- Closes the belt recess on either side of a robot's wrist fork. Each robot has one on the left and one on the right: 1,600 a year.
- Datum: bend axis on the fork's joint face; x forward, v up, h outward; mm.
- Fork: symmetrical about v = 0; its joint face runs from x −270 to 40. M3 threads at (−28, ±33), (−113, ±43.5) and (−245, ±18).
- The recess ends at the front in R36 on one side of the fork and R33 on the other; the flat land round it there reaches R40.3. Behind the nose both sides are alike: the recess reaches v ±20 from x −42 to −82 and ±37 from −98 to −218, and ends at −237.
- Belt, pulleys and their screws stand up to h 5.2.
- The user fixes light equipment to each cover with M4 screws.
- Nothing may stand further out than h 20.
- Sprayed with coolant; IP67.

One pattern serves both sides, because the cover is symmetrical about its long axis and can be turned over. I cast it in A356 in sand, with 2° of draft.

The cover is 10 mm high, with a 6.5 mm hollow over the belt and 3.5 mm of wall above that. This leaves 1.3 mm over the highest screw. The rim stays thick, so it can hold the seal and the six counterbored M3 screws, each with 6 mm under its head.

IP67 is the hard part, since the land at the nose is only 4.3 mm wide. A flat gasket there would be hard to keep in place, so a groove 2 mm wide and 1.15 deep is milled inside the screws, at R37.5 round the nose. Soft 1.5 mm cord in it is squeezed by 23%.

Two pads, which end at h 12, carry four M4 threads. These go through the wall, so unused ones must be plugged, and the plugs and the user's screws alike need thread sealant.

CAD program (CadQuery, mm):

```python
"""Fork cover. The origin is on the bend axis, 45 inside the joint face, which is at y = -45; h runs along -y, and v along z."""

import math
import cadquery as cq

STOCK = 2  # on cast faces that are machined


def near(y):
    """A face that looks to -y, outward; its own axes are x, z."""
    return cq.Workplane("XZ", origin=(0, y, 0))


def grid(us, vs):
    return [(u, v) for u in us for v in vs]


def corners(*points):
    """An outline from its corners (u, v, radius), anticlockwise: a list of arcs (u, v, radius), hollow ones negative."""
    arcs = []
    for before, (u, v, r), after in zip(points[-1:] + points[:-1], points, points[1:] + points[:1]):
        a, b = (cq.Vector(p[0] - u, p[1] - v).normalized() for p in (before, after))
        centre = cq.Vector(u, v) + (a + b).normalized() * (r / math.sin(math.acos(a.dot(b)) / 2))
        arcs.append((centre.x, centre.y, math.copysign(r, b.cross(a).z)))
    return arcs


def tangents(arcs, inset=0):
    """The straight from each arc of an outline to the next, as its two ends."""
    runs = []
    for (u0, v0, r0), (u1, v1, r1) in zip(arcs, arcs[1:] + arcs[:1]):
        way = math.atan2(v1 - v0, u1 - u0) - math.acos((r0 - r1) / math.hypot(u1 - u0, v1 - v0))
        runs.append([(u + (r - inset) * math.cos(way), v + (r - inset) * math.sin(way)) for u, v, r in ((u0, v0, r0), (u1, v1, r1))])
    return runs


def outline(plane, arcs, inset=0):
    """The closed wire of an outline of arcs and their tangents."""
    runs = tangents(arcs, inset)
    wire = plane.moveTo(*runs[0][0])
    for (_, end), (after, _) in zip(runs, runs[1:] + runs[:1]):
        wire = wire.lineTo(*end).tangentArcPoint(after, relative=False)
    return wire.close()


FORK_Y = 45
COVER_H = 10
FORK_NOSE_R = 40
FORK_SIDE = [(0, 0, FORK_NOSE_R), *corners((0, FORK_NOSE_R, 5), (-95, 48, 300), (-208, 48, 90), (-255, 27, 12), (-255, -27, 12), (-208, -48, 90), (-95, -48, 300),
                                           (0, -FORK_NOSE_R, 5))[1:-1]]
FORK_SCREWS, FORK_PADS = [*grid([-28], (-33, 33)), *grid([-113], (-43.5, 43.5)), *grid([-245], (-18, 18))], (-40, -230)


def belt_room(nose_r):
    return [(0, 0, nose_r), *corners((0, nose_r, 5), (-42, 20, 12), (-82, 20, 7), (-98, 37, 8), (-218, 37, 8), (-237, 24, 8), (-237, -24, 8), (-218, -37, 8),
                                     (-98, -37, 8), (-82, -20, 7), (-42, -20, 12), (0, -nose_r, 5))[1:-1]]


CORD_WIDTH, CORD_DEPTH = 2, 1.15
CORD_WAY = [(u, v, r + 2.4) for u, v, r in belt_room(35.1)]

body = outline(near(STOCK - FORK_Y), FORK_SIDE).extrude(COVER_H + STOCK, taper=2).faces("<Y").edges().fillet(6)

pad = (
    near(-FORK_Y - 6)
    .placeSketch(cq.Sketch().rect(14, 36).vertices().fillet(6.5))
    .extrude(6, taper=5)
    .faces("<Y").edges().fillet(1)
)
for x in FORK_PADS:
    body = body.union(pad.translate((x, 0, 0)))

# over the belt
room = outline(near(STOCK - FORK_Y), belt_room(22)).extrude(COVER_H + STOCK - 3.5, taper=2).faces("<Y").edges().fillet(2)

rim = near(-FORK_Y).moveTo(-107.5, 0).rect(299, 100).extrude(-(STOCK + 3))

groove = outline(near(-FORK_Y), CORD_WAY, -CORD_WIDTH / 2)
groove = outline(groove, CORD_WAY, CORD_WIDTH / 2).extrude(CORD_DEPTH)

result = (
    body.cut(room).cut(rim).cut(groove)
    # screws
    .copyWorkplane(near(-FORK_Y - 11))
    .pushPoints(FORK_SCREWS)
    .cboreHole(3.4, 6, 5)
    # mounts
    .copyWorkplane(near(-FORK_Y - 12))
    .pushPoints(grid(FORK_PADS, (-10, 10)))
    .hole(4, 7)
)
```
